Our delta robot moves its tool plate through six slender links, and this is the link's body. The two ball centres are 900 mm apart. Measured from each ball centre along the link, the end socket's flat face lies at 13.7 mm. Your part is centred on it 6 mm to one side of the ball centre, away from the neighbouring link. The socket will be finished to suit your part and is joined for good.

At 64 mm from each ball centre a 4 mm cross pin takes a spring clip. The spring pulls two neighbouring links together with 93 N at each pin, square to the pin. The clip's fork is 20 mm wide inside, and the link must swing in it.

In work the link carries 250 N, push and pull, several times a second. In a crash it may see 1,450 N before a socket lifts off. It moves right above open food. Make it light. 240 a year.

A long link in compression fails by buckling, so the metal belongs far from the axis. Thin tube does that with little weight: 16 x 0.8 mm in stainless 316, sawn to 872.6 mm, which is 900 less 13.7 at each end. It weighs about 0.27 kg.

With I = 1,106 mm⁴ it buckles near 2,600 N, well over the 1,450 N of a crash. In work, 250 N on 38 mm² is 6.5 MPa, and its 6 mm offset from the ball centres adds 11 MPa of bending. The 16 mm diameter leaves 2 mm on each side in the clip's fork.

The springs bend it more: 93 N x 64 mm on 138 mm³ is 43 MPa. The two 4.1 mm cross holes run square to that pull, so they lie where the bending stress is nil.

The ends are cut square for the sockets, whose weld closes them against water. The 4.1 mm cross holes would still let it in round the 4 mm pins, so each pin must be welded in all round, on both sides of the tube.

The model, in CadQuery:

```python
"""Rod. The origin lies on the tube's axis, level with one ball centre, which is 6 mm away toward -Z; x runs along the tube."""

import cadquery as cq

ROD_L = 900
SOCKET_FLAT = 13.7
ROD_D = 16
ROD_WALL = 0.8
CLIP_AT = 64
CLIP_PIN_D = 4

tube = (
    cq.Workplane("YZ", origin=(SOCKET_FLAT, 0, 0))
    .circle(ROD_D / 2)
    .circle(ROD_D / 2 - ROD_WALL)
    .extrude(ROD_L - 2 * SOCKET_FLAT)
)

clip_holes = (
    cq.Workplane("XZ")
    .pushPoints([(CLIP_AT, 0), (ROD_L - CLIP_AT, 0)])
    .circle((CLIP_PIN_D + 0.1) / 2)
    .extrude(ROD_D, both=True)
)

result = tube.cut(clip_holes)
```
